- This part guides the compression spring that snaps a switch lever over dead centre, and passes the spring's push to the lever.
- Datum: the axis of a 5.9 mm pin on the lever. The pin has 2.7 mm of free length for this part.
- A fixed post, 5.9 mm in diameter and parallel to the pin, lies 58.9 mm away at both ends of the lever's swing and 49 mm away at dead centre. The part must slide past it.
- The spring has a 13.3 mm bore and is 18.5 mm outside. Its near end bears 8 mm from the datum; its far end bears on a seat that rocks on the post. The seat's opening is 12.9 × 3.1 mm.
- Spring force: 98 N at the ends of the swing, 290 N at dead centre.
- Spring, seat and this part are fitted as one unit, held compressed by a temporary pin in place of the post.
- Dry, dusty hall, up to 40 °C; 500 a year.

A flat rod suits this job because the post can pass through a slot in it. The rod then runs on beyond the post as the distance shrinks, and keeps the spring straight.

I cut it from 2.28 mm S355 sheet by laser, drill the eye to 6 mm, tumble it and zinc plate it. The thickness leaves 0.42 mm of end play on the pin.

- **Head:** 20 mm wide, so a 3.75 mm shoulder on each side carries the spring. The push goes straight from shoulder to eye, where the pin bears with 290 / (5.9 × 2.28) = 22 MPa.
- **Stem:** 12.5 mm wide, which fills the 13.3 mm spring bore with little room to tilt.
- **Slot:** 6.3 mm wide, with its end centres 48 and 59.9 mm from the eye. That gives the post 1.2 mm to spare at each end of its travel.
- **Closed end:** 3.85 mm of metal beyond the slot. It holds the temporary pin, so the compressed spring cannot fly off before fitting.

CAD program (build123d, mm):

```python
"""Spring rod."""

from build123d import *

LINK = 2.28
LEAN = 25
PIVOT = Vector(0, 26)
HEEL_R, ANCHOR_R, SPLAY = 55, 104, 38  # the spring works between the lever's heel and the post
EYE_D = 6
ROD_W = 12.5
ROD_HEAD = 8
HEEL, ANCHOR = PIVOT + Vector(0, HEEL_R).rotate(Axis.Z, SPLAY - LEAN), PIVOT + Vector(0, ANCHOR_R).rotate(Axis.Z, SPLAY)
ROD_L = (ANCHOR - HEEL).length

shortest = ANCHOR_R - HEEL_R
with BuildPart() as rod:
    with BuildSketch():
        RectangleRounded(2 * ROD_HEAD, 20, 1)
        RectangleRounded(ROD_L + 8, ROD_W, 4, align=(Align.MIN, Align.CENTER))
        with Locations(((shortest + ROD_L) / 2, 0)):
            SlotCenterToCenter(ROD_L - shortest + 2, EYE_D + 0.3, mode=Mode.SUBTRACT)
    extrude(amount=LINK / 2, both=True)
    Hole(EYE_D / 2)

result = rod.part
```
